Six sensor cores, 1 mm each and lying side by side, run through a brush hood in which a roller 57 mm in diameter turns at 280 rpm, and they must be shut off from its bristles. From the roller's axis, the hood's roof is 33 mm up and its front wall 37.5 mm ahead; the cores enter by a window of 11 x 6 mm in the back wall, 37.5 mm behind and just under the roof, are tied to the roof 32.5 mm behind the axis, and leave through a notch in the 2.5 mm front wall, 9.4 mm wide, 10 mm high and open at the wall's lower edge, into a hollow bar whose floor is 7.4 mm below the axis. Two M3 screws come down through the roof 23.5 mm behind the axis and 8.5 mm either side of the cores, with nuts still to be fitted; 30 sets a year.

Between roof and bristles there are only 4.5 mm, so the duct has to be flat. It is an open channel laid over the cores, 7 mm wide and 1.6 deep inside with 1 mm walls. That leaves 1.9 mm to the bristles at the tightest place. The roof and front wall close its open side.

It follows the roof and turns down the front wall over a slanted corner, which spares the cores a sharp bend. At the back it widens to a box, 16.4 x 8 x 6.5 mm inside, with room for the cable tie's head and the window.

Two ears, 1.2 mm thick, go under the nuts that the roof screws need anyway, and a tongue at the lower end reaches through the front wall into the bar. So it takes no fasteners of its own. Sintered PA12 makes such thin, bent walls without supports.

The model, in OpenSCAD:

```openscad
// Lead duct. A channel that is laid over the sensors' cores, along the roof and down the front wall.

$fn = 96;
eps = 0.01;

M3_CLEAR = 3.4;
PRINT_PLAY = 0.2;
PIVOT_Y = 72;
PIVOT_Z = 74.5;
CHEEK_R = 10;
FORK_SCREW_X = 8.5;
FORK_SCREW_Y = 49;
BRUSH_Y = 144.5;
BRUSH_D = 57;
BRUSH_Z = BRUSH_D / 2;
HOOD_W = 80;
HOOD_WALL = 2.5;
HOOD_ROOF = 3;
FRONT_SKIRT = 9;
HOOD_TOP = PIVOT_Z - CHEEK_R - BRUSH_Z;
BAR_WALL = 1.6;
DUCT_W = 7;
DUCT_H = 1.6;
DUCT_WALL = 1;
DUCT_CORNER = 5;
DUCT_TONGUE = 3;
DUCT_BOX = [16.4, 8, 6.5];  // room round the tie and the window
DUCT_EAR = 7;               // ears under the roof screws' nuts
DUCT_EAR_T = 1.2;

front = HOOD_W / 2 - HOOD_WALL;
ceiling = HOOD_TOP - HOOD_ROOF;
foot = BAR_WALL - FRONT_SKIRT;
back = PRINT_PLAY - front;
width = DUCT_BOX[0];
length = DUCT_BOX[1];
depth = DUCT_BOX[2];

// Side view of the duct, so deep under the roof and behind the front wall, down to foot.
// The sides that face the hood and the back end are moved out by over.
module duct_side(depth, foot, reach, over = 0) {
    polygon([
        [back - over, ceiling + over],
        [back - over, ceiling - depth],
        [front - depth - reach, ceiling - depth],
        [front - depth, ceiling - depth - reach],
        [front - depth, foot],
        [front + over, foot],
        [front + over, ceiling + over]
    ]);
}

// Extrudes a side view (y, z) to both sides of the middle.
module across(w) {
    rotate([90, 0, 90])
        linear_extrude(height = w, center = true)
            children();
}

module ears() {
    translate([0, PIVOT_Y + FORK_SCREW_Y - BRUSH_Y, ceiling - DUCT_EAR_T])
        linear_extrude(height = DUCT_EAR_T)
            difference() {
                hull()
                    for (x = [-FORK_SCREW_X, FORK_SCREW_X])
                        translate([x, 0]) circle(d = DUCT_EAR);
                for (x = [-FORK_SCREW_X, FORK_SCREW_X])
                    translate([x, 0]) circle(d = M3_CLEAR);
            }
}

difference() {
    union() {
        across(DUCT_W + 2 * DUCT_WALL) {
            duct_side(DUCT_H + DUCT_WALL, foot, DUCT_CORNER + DUCT_WALL / 2);
            translate([front - DUCT_WALL, foot])
                square([DUCT_WALL + HOOD_WALL + DUCT_TONGUE, DUCT_WALL]);
        }
        translate([-width / 2 - DUCT_WALL, back, ceiling - depth - DUCT_WALL])
            cube([width + 2 * DUCT_WALL, length + DUCT_WALL, depth + DUCT_WALL]);
        ears();
    }
    across(DUCT_W)
        duct_side(DUCT_H, foot + DUCT_WALL, DUCT_CORNER, eps);
    translate([-width / 2, back - eps, ceiling - depth])
        cube([width, length + eps, depth + eps]);
}
```
